Two cross walls stiffen the body of a pallet shuttle between its side plates, whose inner faces lie 365 mm from the centre line and reach from -17 to 121 above the running face. Beside each wall, wheel and lift load the side plate with a couple of about 190 N m that tips its top inward. The floor's top is at -17; a cover lies at 129 within ±295, with flanges at ±298 down to 118. At x = 260 a chain 17 wide passes through one of the walls, between heights 18 and 102. Each wall holds a junction box (26 mm spigot at x = 0, M4 screws at ±80, all at height 8), a cable bush for a 20 mm hole at (-290, 8), and a bracket or converter on two M5 screws at x = -224, heights 30 and 90. The yearly need is 600, to one drawing.

One flat blank serves both walls, so the chain window is cut in each, though only one has a chain. It is 6 mm S235, laser-cut and welded to the floor and both side plates.

The weakest place is beside that window, 30 x 104 mm, where a strip 17 mm high is left above it and one 25 mm high below. Their middles are 125 mm apart, so 190 N m puts 1.5 kN into each: 15 MPa in the upper one. The chain keeps about 6 mm at each side and 10 above and below.

Three more windows of 76 x 66 take out nearly 0.7 kg. Their corners have 15 mm radii.

The top edge rises to 129 under the cover and drops to 121 at the side plates, with notches down to 116 for the cover's flanges. The two M5 holes are threaded in the plate, so the bracket or converter can be fitted from one side.

The model, in FreeCAD:

```python
"""Bulkhead."""

import FreeCAD as App
import Part
from FreeCAD import Vector

AXIS_Z = 60  # axles, lift shafts and both gearboxes lie in one plane
INNER_CHAIN_X = 260
BODY_W = 750
BELLY_Z, BELLY_T = -20, 3
SHOULDER_Z = 123
COVER_Z = 131
SIDE_T = 10
BULKHEAD_T = 6
SHEET_T = 2
FLOOR_Z, SIDE_TOP, RIB_TOP = BELLY_Z + BELLY_T, SHOULDER_Z - SHEET_T, COVER_Z - SHEET_T
SIDE_X = BODY_W / 2
INNER_X = SIDE_X - SIDE_T
NOTCH_IN, NOTCH_OUT, NOTCH_Z = 295, 305, 116  # takes the centre cover's flanges
BULKHEAD_WINDOWS, BULKHEAD_WINDOW = [(-65, 76), (65, 76), (170, 76)], (76, 66)
CHAIN_WINDOW = (30, 104)
PROX_SCREW = (-224, 30)
BOX_Z = 8
BOX_SCREWS = 160
BOX_SPIGOT = 26
GROMMET_AT, GROMMET_HOLE = (-290, 8), 20
CLEAR = {3: 3.4, 4: 4.5, 5: 5.5, 6: 6.6, 8: 9, 10: 11, 12: 13.5}


def outline(corners):
    """A plate through corners (x, z), or (x, z, radius) where they are round."""
    points = [Vector(c[0], -BULKHEAD_T / 2, c[1]) for c in corners]
    solid = Part.Face(Part.makePolygon(points + points[:1])).extrude(Vector(0, BULKHEAD_T, 0))
    for x, z, radius in [c for c in corners if len(c) == 3]:
        edges = [e for e in solid.Edges if e.CenterOfMass.distanceToPoint(Vector(x, 0, z)) < 1e-4]
        solid = solid.makeFillet(radius, edges)
    return solid


def mirrored(half):
    """The corners of an outline that is symmetric about x = 0, from those of its right half."""
    return half + [(-c[0], *c[1:]) for c in reversed(half)]


def pair(distance):
    return (-distance / 2, distance / 2)


def window(x, z, width, height, radius):
    """A cutter for a window with round corners, centred on (x, z)."""
    (left, right), (low, high) = pair(width), pair(height)
    return outline([(x + left, z + low, radius), (x + right, z + low, radius),
                    (x + right, z + high, radius), (x + left, z + high, radius)])


def hole(x, z, radius):
    """A cutter for a round hole through the plate."""
    return Part.makeCylinder(radius, BULKHEAD_T, Vector(x, -BULKHEAD_T / 2, z), Vector(0, 1, 0))


plate = outline(mirrored([(INNER_X, FLOOR_Z), (INNER_X, SIDE_TOP), (NOTCH_OUT, SIDE_TOP), (NOTCH_OUT, NOTCH_Z, 3),
                          (NOTCH_IN, NOTCH_Z, 3), (NOTCH_IN, RIB_TOP, 3)]))

cutters = [window(x, z, *BULKHEAD_WINDOW, 15) for x, z in BULKHEAD_WINDOWS]
cutters.append(window(INNER_CHAIN_X, AXIS_Z, *CHAIN_WINDOW, 6))
cutters.append(hole(0, BOX_Z, BOX_SPIGOT / 2 + 0.25))
cutters.append(hole(*GROMMET_AT, GROMMET_HOLE / 2))
cutters += [hole(x, BOX_Z, CLEAR[4] / 2) for x in pair(BOX_SCREWS)]
cutters += [hole(PROX_SCREW[0], AXIS_Z + z, 2.5) for z in pair(2 * PROX_SCREW[1])]  # M5

result = plate.cut(cutters)
Part.show(result)
```
